Service staff reach the drives of a label applicator's right housing by taking off this lid from behind. A second housing stands beside it, as close as 34 mm.

Datum, in mm: x outward from the machine's middle, y back from the housing's front, h over the deck.

- It closes the inner wall (x 47) inside a fixed frame, y 20 to 560 and above h 50, as well as the top at h 360 and the rear slope from y 440, h 360 to y 580, h 220.
- Side plate: inner face x 175, 12 thick; M4 threads in its top edge, h 358.5, at y 30 and 400.
- Beacon on top: M4 at x 105, y 360 and 404, with its lead midway.
- On the slope: handle screws M4 at x 108, 32 and 128 down; earth screw M4 at x 140, 150 down.
- Joint with the frame at h 50: four tongues behind it keep the lid's lower edge flush, two spot-welded to the frame at y 150 and 430, two to the lid at y 80 and 500. The lid is lifted 20 mm to clear them.
- Under 4 kg bare; damp wiping; 30 a year.

Making three walls one piece gives access with two screws, both reached from above, where the neighbouring housing is not in the way. The inner wall is the base, and top and slope fold from it, so there is no seam to weld.

The material is 1.52 mm 304 sheet, laser cut and bent with a 1.6 mm inside radius. Its area is about 0.24 m², so it weighs 0.24 × 1.52 × 7.9 = 2.9 kg. At 2 mm it would be 3.8 kg, with little left for the limit.

The inner wall stops 0.4 mm short of the fixed frame. Top and slope reach on past their folds to close the housing beside the frame's rims. A slit stays open at each rim's upper end, 1.6 mm wide at the front and 2.3 mm at the rear. Two tabs on the top lie over the side plate's edge for the M4 screws. The beacon's lead passes a 10 mm hole.

CAD program (FreeCAD, mm):

```python
"""Right hood, drawn lying on its inner wall: x here is the brief's y, y is its h, and z is its x less 47.

The cover is the fixed sheet that carries the frame.
"""

import math
import FreeCAD as App
import Part
from FreeCAD import Vector

FRONT, REAR = 1, -1
UP = Vector(0, 0, 1)


def toward(point, length, angle):
    """The point that lies a length away at an angle."""
    return point[0] + length * math.cos(math.radians(angle)), point[1] + length * math.sin(math.radians(angle))


CLEAR = {3: 3.4, 4: 4.5, 5: 5.5, 6: 6.6, 8: 9, 10: 11}
HOUSING_X, HOUSING_H, HOUSING_TOP = 47, 360, 440
HOUSING_L, HOUSING_REAR = 580, 220  # sloping rear
PLATE_X, PLATE_T = 175, 12
SKIN, SKIN_R, SKIN_GAP = 1.52, 1.6, 0.2
COVER_OUTLINE = [(0, 0), (HOUSING_L, 0), (HOUSING_L, HOUSING_REAR), (HOUSING_TOP, HOUSING_H), (0, HOUSING_H)]
SLOPE_WALL, TOP_WALL = HOOD_WALLS = 2, 3  # each starts at the outline's corner of that index
TAB_W = 20
TOP_TABS = (30, 400)
HOOD_RIM = 20
HOOD_SILL = 50
HOOD_GAP = 0.4
HANDLE = (96, 35)
HANDLE_X = 108
HANDLE_AT = 80
BEACON = (105, 382)
BEACON_SCREWS = 44
HOOD_EARTH = (140, 150)


def from_end(end, y):
    return y if end == FRONT else HOUSING_L - y


def on_slope(distance):
    return toward((HOUSING_TOP, HOUSING_H), distance, -45)


def pair(centre, pitch, angle=0):
    return [toward(centre, k * pitch / 2, angle) for k in (-1, 1)]


def cover_fold(wall):
    """Where a wall leaves the housing's inner wall: the fold's start, its direction and its length."""
    def corner(k):
        before, here, after = (Vector(*COVER_OUTLINE[(k + i) % len(COVER_OUTLINE)], 0) for i in (-1, 0, 1))
        u, v = (before - here).normalize(), (after - here).normalize()
        return here + (u + v) * ((SKIN + SKIN_R) / math.sin(u.getAngle(v)))
    a, b = corner(wall), corner(wall + 1)
    return a, (b - a).normalize(), (b - a).Length


def cover_wall(wall):
    """One wall of a housing with its cut-outs: x along its fold, y from the inner wall toward the side plate."""
    start, way, length = cover_fold(wall)

    def spot(x, y, h):
        return (Vector(y, h, 0) - start).dot(way), x - HOUSING_X

    lap, butt, mitre = SKIN + SKIN_R, SKIN_R - SKIN_GAP, SKIN_R * math.tan(math.radians(22.5)) - SKIN_GAP / 2
    before, after = {SLOPE_WALL: (mitre, mitre), TOP_WALL: (mitre, butt)}[wall]
    depth = PLATE_X - HOUSING_X - SKIN_GAP
    tabs, rounds = [], []
    if wall == TOP_WALL:
        tabs = [(y, HOUSING_H) for y in TOP_TABS]
        rounds += [(spot(x, y, HOUSING_H), CLEAR[4]) for x, y in pair(BEACON, BEACON_SCREWS, 90)] + [(spot(*BEACON, HOUSING_H), 10)]
    else:
        rounds += [(spot(x, *on_slope(down)), CLEAR[4]) for x, down in pair((HANDLE_X, HANDLE_AT), HANDLE[0], 90) + [HOOD_EARTH]]

    sheet = Part.makeBox(before + length + after, depth - lap, SKIN, Vector(-before, lap, SKIN_R))
    for y, h in tabs:
        u, v = spot(PLATE_X, y, h)
        tab = Part.makeBox(TAB_W, 2 * PLATE_T, SKIN, Vector(u - TAB_W / 2, v - PLATE_T, SKIN_R))
        tab = tab.makeFillet(2, [e for e in tab.Edges if abs(e.Length - SKIN) < 1e-6])
        sheet = sheet.fuse(tab)
        rounds += [(spot(PLATE_X + PLATE_T / 2, y, h), CLEAR[4])]
    holes = [Part.makeCylinder(d / 2, 2 * lap, Vector(u, v, 0)) for (u, v), d in rounds]
    return sheet.cut(holes).removeSplitter()


def fold_span(wall):
    """The stretch of a wall's fold that is bent; the hood's walls run on past it, beside the frame's rims."""
    start, way, length = cover_fold(wall)
    return tuple(min(max((from_end(end, HOOD_RIM + HOOD_GAP) - start.x) / way.x, 0), length) for end in (REAR, FRONT))


def hood_base():
    corners = [cover_fold(wall)[0] for wall in range(len(COVER_OUTLINE))]
    base = Part.Face(Part.makePolygon(corners + corners[:1])).extrude(UP * SKIN)
    rim, sill = HOOD_RIM + HOOD_GAP, HOOD_SILL + HOOD_GAP
    opening = Part.makeBox(HOUSING_L - 2 * rim, 2 * HOUSING_H - sill, SKIN, Vector(rim, sill, 0))
    opening = opening.makeFillet(4, [e for e in opening.Edges
                                     if abs(e.CenterOfMass.y - sill) < 1e-6 and e.BoundBox.ZLength > SKIN / 2])
    return base.common(opening)


def fold_section(x, radius, thickness):
    """A right-angled fold across x that starts at the origin, runs along z and turns up along y."""
    outer = radius + thickness
    k = math.sqrt(0.5)
    a, b = Vector(x, 0, 0), Vector(x, outer, outer)
    c, d = Vector(x, outer, radius), Vector(x, thickness, 0)
    return Part.Face(Part.Wire([
        Part.Arc(a, Vector(x, outer - outer * k, outer * k), b).toShape(),
        Part.LineSegment(b, c).toShape(),
        Part.Arc(c, Vector(x, outer - radius * k, radius * k), d).toShape(),
        Part.LineSegment(d, a).toShape(),
    ]))


def folded(base, walls):
    parts = []
    for wall in walls:
        (start, way, _), (first, last) = cover_fold(wall), fold_span(wall)
        normal = way.cross(UP)
        place = App.Placement(start, App.Rotation(way, UP, normal)).toMatrix()
        fold = fold_section(first, SKIN_R, SKIN).extrude(Vector(last - first, 0, 0))
        parts += [fold.transformed(place), cover_wall(wall).transformed(place)]
    return base.multiFuse(parts).removeSplitter()


hood = folded(hood_base(), HOOD_WALLS)

result = hood
Part.show(result)
```
